- Keeps the body of an encoder from turning at the rear of a servo motor. The encoder hangs on the motor's shaft, whose end may run slightly out of true.
- It must be stiff against turning about the shaft, as any twist is an angle error. It must give sideways, along the shaft and in tilt, so that the encoder's bearings aren't loaded.
- Housing: two M3 threads at (±33, 0) from the shaft's axis, in bosses 8.4 mm across. Their flat ends stand 3 mm proud of the hub between them.
- Encoder: two M3 threads at (0, ±17). Its face is 42 mm across, and 2 mm farther back the body widens to 50.
- The encoder weighs 0.2 kg. The shaft reverses often, at up to 4,000 rpm.
- Room: 100 mm across, less a plug that starts 40.5 mm from the axis, at 60° from +x toward +y, and an earth lug that starts at x = 39 on the +y side.
- Yearly need: 5,000.

Two pairs of thin strips do this in one flat piece. A frame hangs from the housing's screws on two upright strips, and the encoder's screws sit on two level strips across the frame. A sideways movement bends one pair; an up-and-down one bends the other. Turning pulls all four along their length, where they are stiff.

The strips are 1 mm wide, in stainless 301 spring steel 0.4 mm thick. That thickness also lets the plate give along the shaft and in tilt. Fillets at the strips' ends and round the pads spread the stress, since they flex on every turn.

The frame's 46 mm opening clears the encoder's 42 mm face by 2 mm all round, and its nearest corner passes the plug by 2.4 mm. Each screw has a round pad of 7 mm with a 3.4 mm hole, which leaves some play for alignment.

With their pads straight on the encoder, the level strips would lie flat on its face for about 9 mm on each side of each pad, rub there on every turn and be unable to bend toward it. So an M3 washer, 6 mm across and 0.5 mm thick, goes between each of these two pads and the encoder. The housing's designer is asked to machine the plate's two bosses 0.5 mm lower, from 3 mm proud of the hub to 2.5 mm, so that the plate still sits flat. The heads of the encoder's screws, 1.65 mm high, then clear the hub by 0.85 mm.

The plate is cut by laser and needs no bends, so it stays flat without setting.

CAD program (build123d, mm):

```python
"""Torque plate. Stiff only in torsion: a frame hangs on two strips from the housing, and the encoder on two crosswise strips from the frame, so it follows the shaft's run-out."""

from build123d import *

PLATE_T, PLATE_OD, PLATE_ID, PLATE_PAD_D = 0.4, 56, 46, 7
PLATE_STRIP_W, PLATE_STRIP_L = 1, 34
PLATE_SCREWS, ENCODER_SCREWS = [(33, 0), (-33, 0)], [(0, 17), (0, -17)]  # a washer 0.5 thick parts each encoder pad from the encoder, so that the strips run clear
CLEARANCE = {3: 3.4, 4: 4.5, 5: 5.5}

span = 2 * PLATE_SCREWS[0][0]
with BuildPart() as plate:
    with BuildSketch() as shape:
        RectangleRounded(span + PLATE_STRIP_W, PLATE_OD, 8)
        Circle(PLATE_ID / 2, mode=Mode.SUBTRACT)
        with PolarLocations(PLATE_OD / 2, 2):
            RectangleRounded((span - PLATE_STRIP_W - PLATE_OD) / 2, PLATE_STRIP_L, 1.5, align=(Align.MIN, Align.CENTER), mode=Mode.SUBTRACT)
        with Locations(*ENCODER_SCREWS):
            Rectangle(PLATE_STRIP_L, PLATE_STRIP_W)
        fillet(shape.vertices().filter_by(lambda v: abs(abs(v.Y) - ENCODER_SCREWS[0][1]) < PLATE_STRIP_W and abs(v.X) < PLATE_ID / 2), 0.6)
        for screw in PLATE_SCREWS + ENCODER_SCREWS:
            with Locations(screw):
                Circle(PLATE_PAD_D / 2)
                Circle(CLEARANCE[3] / 2, mode=Mode.SUBTRACT)
            fillet(shape.vertices().filter_by(lambda v: abs(v.distance_to(screw) - PLATE_PAD_D / 2) < 0.01 and abs(v.Y - screw[1]) > 0.1), 1)
    extrude(amount=PLATE_T)

result = plate.part
```
